- Joins a teapot's lid to its hinge pin and meets the stop when the lid is open.
- Datum: the pin's axis, with the lid shut.
- Lid: a flat of its upper surface, centred 12.7 mm in front of the pin and 1.4 mm above it, sloping 13 degrees down toward the pin.
- Pin: 2.2 mm diameter, 18 mm between its head and its closed end.
- Fixed half: two knuckles, 4.8 mm in diameter, each from 2.1 to 5.6 mm either side of the middle. Beside and between them are notches with flat floors, 2.4 mm behind the axis, that slope 18 degrees from upright.
- Motion: the lid must stop between 100 and 130 degrees.
- The lid weighs 0.35 N, centred 39 mm in front of the pin.
- Steam and hot washing; 100,000 pieces a year.

Three fingers straddle the two fixed knuckles: 3.8 mm in the middle and 3.2 mm outside, with 3.9 mm slots. That leaves 0.2 mm at each side, enough to turn freely without letting the lid wander.

The leaf is 1.2 mm stainless 304, 18 mm wide to fill the pin's length. A 7 mm plate lies on the lid's flat and takes two spot welds. From there the strip bends into a ramp that rises 7 degrees to the pin, then curls 285 degrees round a 2.4 mm bore.

The ramp's outer face passes 2.4 mm from the axis, the same distance as the notch floors. It meets them flat at 90 + 7 + 18 = 115 degrees, with all three fingers bearing. The slots run 3.2 mm from the axis, 0.8 mm beyond the fixed knuckles.

A progressive die notches the fingers, bends the ramp, curls the knuckles and cuts the leaf off.

The model, in FreeCAD:

```python
"""Lid hinge leaf."""

from math import cos, radians, sin, sqrt

import FreeCAD as App
import Part
from FreeCAD import Vector

RIM_Z = 104
NECK_R = 37
LID_T = 0.7
LID_FLAT_R = 20.5
CROWN_R = 44
LAND_SLOPE, LAND_DEPTH = 13, 0.4  # a flat in the crown for the hinge leaf
LID_H = CROWN_R - sqrt((CROWN_R - LID_T) ** 2 - (NECK_R - LID_FLAT_R) ** 2)
HINGE_X, HINGE_Z, HINGE_W = 43, 105, 18
LEAF_T, LEAF_BEND, LEAF_CORNER = 1.2, 1.8, 2
PIN_D, PIN_PLAY = 2.2, 0.2
FINGER_W = 3.8
SLOT_W = 3.9
CURL_ANGLE = 285
PLATE_L, RAMP_SLOPE, SLOT_L = 7, 7, 3.2
CURL_R = (PIN_D + PIN_PLAY + LEAF_T) / 2


def polar(length, angle):
    return Vector(length * cos(radians(angle)), 0, length * sin(radians(angle)))


def land():
    """A point (x, z) of the lid's flat, from the middle of the rim, and its normal."""
    normal = polar(1, 90 - LAND_SLOPE)
    return Vector(LID_FLAT_R, 0, LID_H - CROWN_R) + normal * (CROWN_R - LAND_DEPTH), normal


def lid_leaf_section():
    """About the pin: the plate on the lid's flat, a ramp, the knuckle."""
    point, normal = land()
    seat = point + normal * (LEAF_T / 2) - Vector(HINGE_X, 0, HINGE_Z - RIM_Z)
    top, ramp = polar(CURL_R, 90 + RAMP_SLOPE), polar(1, RAMP_SLOPE)
    knee = top - ramp * ((top - seat).dot(normal) / ramp.dot(normal))
    start = knee - polar(PLATE_L, -LAND_SLOPE)

    half_turn = (LAND_SLOPE + RAMP_SLOPE) / 2
    bend_mid = -90 + (RAMP_SLOPE - LAND_SLOPE) / 2
    bend_center = knee - polar(LEAF_BEND / cos(radians(half_turn)), bend_mid)

    # the bend's upper and lower arcs, from the plate to the ramp
    upper, lower = (
        [bend_center + polar(r, bend_mid + a) for a in (-half_turn, 0, half_turn)]
        for r in (LEAF_BEND - LEAF_T / 2, LEAF_BEND + LEAF_T / 2)
    )
    # the knuckle's outer and inner arcs, from the ramp to the free end
    outer, inner = (
        [polar(r, 90 + RAMP_SLOPE - a) for a in (0, CURL_ANGLE / 2, CURL_ANGLE)]
        for r in (CURL_R + LEAF_T / 2, CURL_R - LEAF_T / 2)
    )
    start_upper = start + normal * (LEAF_T / 2)
    start_lower = start - normal * (LEAF_T / 2)

    edges = [
        Part.makeLine(start_upper, upper[0]),
        Part.Arc(upper[0], upper[1], upper[2]).toShape(),
        Part.makeLine(upper[2], outer[0]),
        Part.Arc(outer[0], outer[1], outer[2]).toShape(),
        Part.makeLine(outer[2], inner[2]),
        Part.Arc(inner[2], inner[1], inner[0]).toShape(),
        Part.makeLine(inner[0], lower[2]),
        Part.Arc(lower[2], lower[1], lower[0]).toShape(),
        Part.makeLine(lower[0], start_lower),
        Part.makeLine(start_lower, start_upper),
    ]
    return Part.Face(Part.Wire(edges))


section = lid_leaf_section().translated(Vector(0, -HINGE_W / 2, 0))
leaf = section.extrude(Vector(0, HINGE_W, 0))
plate_end = min(leaf.Faces, key=lambda face: face.CenterOfMass.x)
corners = [edge for edge in plate_end.Edges if edge.Length < HINGE_W / 2]
leaf = leaf.makeFillet(LEAF_CORNER, corners)

slots = [
    Part.makeBox(
        2 * SLOT_L, SLOT_W, 4 * CURL_R, Vector(-SLOT_L, y - SLOT_W / 2, -2 * CURL_R)
    ).rotated(Vector(0, 0, 0), Vector(0, 1, 0), -RAMP_SLOPE)
    for y in (-(FINGER_W + SLOT_W) / 2, (FINGER_W + SLOT_W) / 2)
]

result = leaf.cut(slots)
Part.show(result)
```
